A 6 mm hardened cross pin travels 23.7 mm back and forth at 100 mm/s and must be kept on a straight line. Design the piece that guides one end of it.

The guide is a slot through a hard-anodised aluminium wall, 11.07 mm wide after coating. Taking the clamp's centre plane as zero, the wall runs from 12.3 to 25.4 mm. A steel cover closes the outside. On the inside a moving jaw passes, with a 9.5 mm wide slot that this piece must never slip into. The slot's ends leave 6.0 mm ahead of the pin's axis and 6.9 mm behind it. The guide's corners have a radius of 2.6 mm.

The side force is 750 N, reversing with the stroke, with grease only at service. Quantity: 1,000 a year.

A round roller would touch the soft wall along a line, so this is a sliding block with flats. It starts as a 12.7 mm turned bush and gets four flats, 11.0 apart. Each flat is about 6.3 mm long, and over the 12.8 mm length 750 N presses the wall with roughly 9 MPa.

The slot leaves 0.07 mm of play. At 11 mm both ways, the block is wider than the jaw's 9.5 mm slot, so it cannot enter it however it sits. Its half-width of 5.5 also clears both slot ends, and its corners, left round by the 12.7 mm bush, clear the 2.6 mm radii there.

With the block midway in the wall, each end lies 0.15 inside the wall's face. It can drift along the pin and touch jaw or cover, but is never pinched between them. The bore is 6.03, free on the pin.

Phosphor bronze runs on both hardened steel and hard anodising with little grease. The four equal flats let the fitter put it in any way round.

The model, in CadQuery:

```python
"""Near slider bushing.

z = 0 is the end toward the jaw, 12.45 from the clamp's centre plane; +z points out to the cover.
NEAR_Y is the wall's outer face, which lies on the minus side of that plane."""

import cadquery as cq

NEAR_Y = -25.4
YOKE_GAP = 24.6
PIN_D = 6.0
PIN_PLAY = 0.03
BUSHING_EDGE = 0.3
SLIDER_D, SLIDER_FLATS, SLIDER_END_PLAY = 12.7, 11.0, 0.15  # the flats are further apart than the jaw's slot is wide, so that the jaw's flank keeps the block out of it
SLIDER_Y = YOKE_GAP / 2 + SLIDER_END_PLAY
NEAR_SLIDER_L = -NEAR_Y - SLIDER_Y - SLIDER_END_PLAY
CENTRED_UP = (True, True, False)


def bushing(d, length):
    return (
        cq.Workplane("XY")
        .circle(d / 2)
        .circle((PIN_D + PIN_PLAY) / 2)
        .extrude(length)
        .edges("%CIRCLE")
        .chamfer(BUSHING_EDGE)
    )


length = NEAR_SLIDER_L

result = bushing(SLIDER_D, length).intersect(
    cq.Workplane("XY").box(SLIDER_FLATS, SLIDER_FLATS, length, centered=CENTRED_UP)
)
```
